- Screens a live fuse and its circuit board from the vents in a drawer's front wall, and covers the fuse when the drawer's lid is off.
- Datum: on the steel floor, under the fuse's centre; x along the fuse, y toward the front wall, z up.
- Board: 90 long, front edge at y 9.5, underside at z 7, on three 4.2 mm standoffs at x -40, 0 and 40.
- Fuse and clips: x ±20.5, y ±6.5, top at z 24.6.
- Leads plug on from above at x ±28 and need 3 mm each side.
- Front wall at y 15; vents of 6.4 mm between z 4 and 27, x ±40.
- A sliding steel foot may come as near as y -9.7 on the floor.
- The fuse must come out without removing this part.
- 120 V DC; flame-retardant; 4,000 a year.

Floor, front and top have to be covered, and the top must open. One piece of film does all three if it is creased, so this is 0.5 mm flame-retardant polycarbonate, cut with a steel-rule die and folded at two creases.

The foot lies under the board, glued to the steel floor so that it stays down when the flap is lifted. Its 4.6 mm holes drop over the standoffs, and it ends at y -8.5, short of the sliding foot. The front wall is 91 mm wide and stands 1 mm before the board's edge, between it and the vents.

Above z 27.5 only the middle 47 mm carries on and folds back over the fuse as a flap. That covers the clips and leaves the leads at x ±28 free to come up beside it. The flap's underside is at z 29.5, about 5 mm over the clips. Lifting it bends the film at its upper crease, and the fuse can then be pulled.

The vents set the guard's height of 30 mm. Beside the flap the front wall stops at z 27.5, 0.8 mm above the top of the vents at z 26.7. In a guard 28 mm high it would stop at z 25.5, 1.2 mm below their top, and a thin wire could slip over it to a live clip.

CAD program (OpenSCAD, mm):

```openscad
// Fuse guard. Creased film under the board and behind the vents, with a flap over the fuse; origin on the floor under the fuse

$fn = 96;
eps = 0.01;

FUSE_SCREWS = [[-40, 0], [0, 0], [40, 0]];
GUARD_W = 91;
GUARD_H = 30;  // brings the wall beside the flap above the vents, which end at z 26.7
GUARD_T = 0.5;
GUARD_R = 1;  // inner bend radius
GUARD_FRONT = 11;
GUARD_BACK = 8.5;
GUARD_HOLE = 4.6;
FLAP_W = 47;
FLAP_RISE = 2.5;

shoulder = GUARD_H - FLAP_RISE;

function arc(c, r, from, to, n = $fn / 4) =
    [for (i = [0 : n]) let (a = from + (to - from) * i / n) c + r * [cos(a), sin(a)]];

// Section of folded sheet: flat from the back to the front, then up to the given height.
module folded(height, t = GUARD_T, r = GUARD_R) {
    bend = [GUARD_FRONT - t - r, t + r];
    polygon(concat(
        [[-GUARD_BACK, 0]],
        arc(bend, r + t, -90, 0),
        [[GUARD_FRONT, height], [GUARD_FRONT - t, height]],
        arc(bend, r, 0, -90),
        [[-GUARD_BACK, t]]
    ));
}

module film(width, height) {
    rotate([90, 0, 90])
        linear_extrude(height = width, center = true)
            folded(height);
}

module guard() {
    difference() {
        union() {
            film(GUARD_W, shoulder);
            // flap over the fuse, rooted in the wall
            translate([0, 0, GUARD_H])
                mirror([0, 0, 1])
                    film(FLAP_W, FLAP_RISE + eps);
        }
        for (p = FUSE_SCREWS)
            translate([p[0], p[1], -eps])
                cylinder(h = GUARD_T + 2 * eps, r = GUARD_HOLE / 2);
    }
}

guard();
```
